Each pole of a 63 A breaker has a magnet that trips it at once on a short circuit. This part is the magnet's winding and carries the pole's whole current.

Millimetres; heights from the magnet core's upper end, up positive.

- The magnet must start a plunger held by 2.4 N, across a 4 mm gap, somewhere between 5 and 10 times rated current.
- The winding surrounds a bobbin of diameter 7.1, between case walls 14.2 apart.
- A steel yoke bounds it at heights -1.2 and -18.1, and 7.1 in front of the axis. The yoke's arms end 3 behind the axis.
- It connects two flat copper strips, 7 wide and centred on the axis, whose front faces lie 6.85 behind it. The upper is flat from -1 to 4.2, the lower from -24.7 to -19.5.
- The whole pole may lose 6.5 W. Ambient is up to 40 °C.
- Yearly need: 2,000,000.

More turns pull harder per ampere, but they must be thinner and run hotter. I wind three turns of 3.2 copper wire on a mandrel. Between bobbin and wall there is (14.2 - 7.1) / 2 = 3.55, so this wire leaves 0.1 inside and 0.25 outside.

It carries 63 / 8.04 = 7.8 A/mm². Six turns in the same height would need 1.7 wire, at 28 A/mm². The 123 mm of wire loses about 63² x 0.26 mΩ = 1.0 W. I estimate a trip at 7.7 times rated current, still to be tested.

The turns lie only about 0.2 apart, so enamel keeps them from shorting. The ends are stripped for welding.

Both leads pass behind the yoke's arms and lean 30 degrees toward the middle of their strips. Led straight along the axis, they would touch the strip 3.1 off its middle, only 0.4 from its edge. The straight ends, 6 below and 3.5 above, use the length of the flats.

The model, in CadQuery:

```python
"""Coil."""

from math import atan, cos, degrees, pi, radians, sin, tan
import cadquery as cq

COIL_R, COIL_WIRE, COIL_PITCH, COIL_TURNS = 5.25, 3.2, 3.4, 3
COIL_START = -14.3
LEAD_R = 3.5
LEAD_LEAN = 30
LEADS = (6, 3.5)
COIL_SLOPE = degrees(atan(COIL_PITCH / (2 * pi * COIL_R)))

# direction of both leads, going up the path
LEAD_DIR = cq.Vector(0, -sin(radians(LEAD_LEAN)), cos(radians(LEAD_LEAN)))


def coil_path():
    """Helix about Z, which is 0 at the core's upper end, starting at the rear (+X); both leads turn off along the axis and lean in to the middle of their strips."""
    reach = LEAD_R * tan(radians(90 + LEAD_LEAN - COIL_SLOPE) / 2)
    helix = cq.Wire.makeHelix(
        COIL_PITCH, COIL_PITCH * COIL_TURNS, COIL_R, cq.Vector(0, 0, COIL_START)
    ).Edges()[0]
    start, end = helix.startPoint(), helix.endPoint()
    start_tangent, end_tangent = helix.tangentAt(0), helix.tangentAt(1)
    lower = start - (start_tangent + LEAD_DIR) * reach
    upper = end + (end_tangent + LEAD_DIR) * reach
    return cq.Wire.assembleEdges(
        [
            cq.Edge.makeLine(lower - LEAD_DIR * LEADS[0], lower),
            cq.Edge.makeTangentArc(lower, LEAD_DIR, start),
            helix,
            cq.Edge.makeTangentArc(end, end_tangent, upper),
            cq.Edge.makeLine(upper, upper + LEAD_DIR * LEADS[1]),
        ]
    )


path = coil_path()
diameter = COIL_WIRE

result = (
    cq.Workplane(cq.Plane(origin=path.startPoint(), normal=LEAD_DIR))
    .circle(diameter / 2)
    .sweep(path, transition="transformed")
)
```
